Two thin motor leads cross above a fast toothed belt in a robot's forearm. This piece keeps them apart. The datum is the wrist axis on the casting's face; x runs along the belt toward its motor.

- Belt: runs 20 mm either side of the x axis, up to 21 mm above the face. The motor's pulley begins at x = 114 mm.
- Three posts with M3 threads, 25 mm high, at (33, ±26) and (88, 0).
- The leads, 3.5 mm thick, come up from the casting at (102, 31) and go down a tube 13 mm across on the wrist axis, which ends 23 mm above the face. They twist ±120° there.
- The leads' plugs, 8 × 6 mm in section, must pass with the piece in place.
- A cover leaves about 34 mm above the face.
- 600 a year.

The leads only need a smooth floor above the belt. I cut one from 1.5 mm acetal sheet: it is slippery, does not conduct and needs no finish. A laser makes the outline and all the holes in one pass.

On its posts the sheet's underside is 25 mm above the casting, 4 mm over the belt, and the leads keep about 7 mm under the cover. The outline spans the belt where the leads cross it, and stops at x = 107 mm, short of the motor's pulley.

A 16 mm eye on the wrist axis is wider than the tube, so the twisting leads do not rub on an edge. Near the place where they rise there is a slot 10 mm wide and 20 mm long, pointing at the eye. An 8 × 6 mm plug measures 10 mm across its corners and passes through lengthwise. The leads can therefore be drawn out without unscrewing the guard.

CAD program (build123d, mm):

```python
"""Belt guard. z = 0 is the sheet's underside, 25 mm above the casting's face."""

import math
from dataclasses import dataclass
from build123d import *

@dataclass(frozen=True)
class Holes:
    """Equal holes. They start at the points and run against up."""
    at: list
    up: tuple
    d: float
    depth: float
    kind: str = "plain"  # or "tap" or "ream"
    through: bool = False
    sink: tuple = ()  # counterbore or spot face above the points: diameter, height

    @property
    def pitch(self):
        return PITCH[self.d]

    @property
    def drill(self):
        return {"plain": self.d, "ream": self.d - 0.15}.get(self.kind) or round(self.d - self.pitch, 2)

    @property
    def reach(self):
        """Depth to which the last tool cuts its full size."""
        return self.depth + self.through * (2 * self.pitch + 0.1 if self.kind == "tap" else STOCK)

    @property
    def drilled(self):
        """Depth of the drill's full diameter."""
        return self.reach + (2 * self.pitch if self.kind == "tap" else 1 if self.kind == "ream" else 0)

    @property
    def point(self):
        """Height of the drill's 118 degree point; large drills are flat."""
        return drafted(self.drill / 2, 31) if self.drill <= 25 else 0

    def places(self, above=0):
        return [plane(Vector(p) + Vector(self.up) * above, self.up).location for p in self.at]


X = (1, 0, 0)
Y = (0, 1, 0)
XN = (-1, 0, 0)


def plane(at, up):
    """A plane that faces up, with its x along the link's x where it can be."""
    return Plane(at, x_dir=Y if abs(Vector(up).X) > 0.999 else Vector(X) - Vector(up) * Vector(up).X, z_dir=up)


def polar(r, degrees):
    return r * math.cos(math.radians(degrees)), r * math.sin(math.radians(degrees))


PITCH = {3: 0.5, 4: 0.7, 5: 0.8, 6: 1, 8: 1.25, 10: 1.5}
CLEAR = {3: 3.4, 4: 4.5, 5: 5.5, 6: 6.6}
STOCK = 2
DRAFT = 1
GRIPS = {"Forearm harness clamp": (14, 7, 8), "J5 harness clamp": (11, 7, 6)}
CHEEK_X = (-56, -39)
FOREARM_FLOOR = 10
J5_TILT = 10
CABLE_HOLE = Holes([(CHEEK_X[0], 106, -13)], XN, GRIPS["Forearm harness clamp"][0], FOREARM_FLOOR, through=True)
GUARD_BASE = Plane((CHEEK_X[0], 0, 0), x_dir=(0, *polar(1, J5_TILT)), z_dir=XN)
GUARD = 1.5
GUARD_EYE = 16
GUARD_SLOT = (10, 10, 9)
GUARD_POSTS = [(33, -26), (88, 0), (33, 26)]
GUARD_OUTLINE = [(-25, -22, 18), (33, -31, 6), (94, -22, 6), (110, 39, 8), (33, 34, 20), (-25, 22, 18)]


def outline(points, radius=0, frame=Plane.XY, inset=0):
    """A polygon with round corners. A third number on a point is its own radius."""
    if sum(a[0] * b[1] - a[1] * b[0] for a, b in zip(points, [*points[1:], points[0]])) < 0:
        points = points[::-1]
    with BuildSketch(frame) as sketch:
        Polygon(*[p[:2] for p in points], align=None)
        for a, b, *own in points:
            if r := own[0] if own else radius:
                fillet(sketch.vertices().sort_by_distance((a, b, 0))[0], r)
        if inset:
            offset(amount=-inset)
    return sketch.sketch


def drafted(height, degrees=DRAFT):
    return height * math.tan(math.radians(degrees))


(centres, width, along), hole = GUARD_SLOT, GUARD_BASE.to_local_coords(Vector(CABLE_HOLE.at[0]))
with BuildPart() as guard:
    with BuildSketch():
        add(outline(GUARD_OUTLINE))
        Circle(GUARD_EYE / 2, mode=Mode.SUBTRACT)
        with Locations(hole - hole.normalized() * along):
            SlotCenterToCenter(centres, width, rotation=hole.get_angle(Vector(X)), mode=Mode.SUBTRACT)
        with Locations(*GUARD_POSTS):
            Circle(CLEAR[3] / 2, mode=Mode.SUBTRACT)
    extrude(amount=GUARD)

result = guard.part
```
